The inner foil pack of a low-voltage coil is shorter than the coil. An insulating ring must fill out each end and pass on the pressure that holds the coil. One design serves top and bottom. Sizes are in mm from the coil's axis and end face.

- The pack lies between radii 150 and 162, and ends 40 inside the coil's end face. At the rear its inside is flat, 80 wide, at 150.
- At the top, a copper bar of 80 x 10 leaves along that flat, on its inner side, with a weld bead of up to 3 round it.
- Four silicone pads, 33 wide, press on each end with 3.4 kN apiece. Each bears on this ring and on the next pack's, which is 10 thick.
- A 10 kV winding lies outside a barrier. Its rim, radii 193 to 198, stands 15 beyond the end face at the bottom. The way round it to the foil must be 120; the outer side gives 63.
- Class H heat.
- 1,800 a year.

Bare foil at the coil's end would fail twice: the pads would press on thin copper edges, and the high voltage would be too near. From the rim's inner edge to foil at the end face is √(31² + 15²) = 34, so the way round would be 63 + 5 + 34 = 102. With 40 of insulation it is at least 63 + 5 + √(31² + 55²) = 131, over the 120 needed.

The collar is therefore a ring of wound insulation, 40 high, with the pack's own section: 12 thick, round, and flat at the rear. It continues the foil's edge, so the pressure goes straight into the pack. A pad's 3.4 kN on the two rings is 3,400 / (33 × 22) = 4.7 MPa.

At the flat a recess, 86 wide and 3 deep, clears the bar and its weld bead. It leaves 9 of the ring's thickness on the flat and nearly 8 at the recess's corners, so the ring stays closed. The bottom end has no bar there, but it takes the same collar, and there is only one to make.

The model, in build123d:

```python
"""Inner collar."""

from math import atan2, cos, degrees, radians, sin
from build123d import *

COIL_H = 680
LV_TUBE_R = (135, 140)
INNER_PACK_R = (150, 162)
FOIL_W = 600
COLLAR_H = (COIL_H - FOIL_W) / 2
BAR_W = 80
BAR_T = 10
BAR_EDGE_R = 2
BEAD_ROOM = 3  # round a bar in the collars
START_BAR_Y = LV_TUBE_R[1] + BAR_T / 2
BASE = (Align.CENTER, Align.CENTER, Align.MIN)
UP = (0, 0, 1)
SIDES = (-1, 1)


def polar(r, angle):
    """A point round a limb; angles run from the front toward +x."""
    return r * sin(radians(angle)), -r * cos(radians(angle))


def inner_turn(radius, eye=INNER_PACK_R[0]):
    """Round, and drawn flat over a lead bar at the rear."""
    corner = BAR_W / 2 * radius / eye
    right, left = (polar(radius, 180 + s * 2 * degrees(atan2(corner, radius))) for s in SIDES)
    with BuildSketch() as turn:
        with BuildLine():
            FilletPolyline(right, (corner, radius), (-corner, radius), left, radius=BAR_EDGE_R + radius - eye)
            ThreePointArc(left, (0, -radius), right)
        make_face()
    return turn.sketch


def pack(turn, radii):
    with BuildSketch() as section:
        add(turn(radii[1]))
        add(turn(radii[0]), mode=Mode.SUBTRACT)
    return section.sketch


section = pack(inner_turn, INNER_PACK_R)
bar_y = START_BAR_Y

with BuildPart() as part:
    extrude(section, COLLAR_H, UP)
    with Locations((0, bar_y)):
        Box(BAR_W + 2 * BEAD_ROOM, BAR_T + 2 * BEAD_ROOM, COLLAR_H, align=BASE, mode=Mode.SUBTRACT)

result = part.part
```
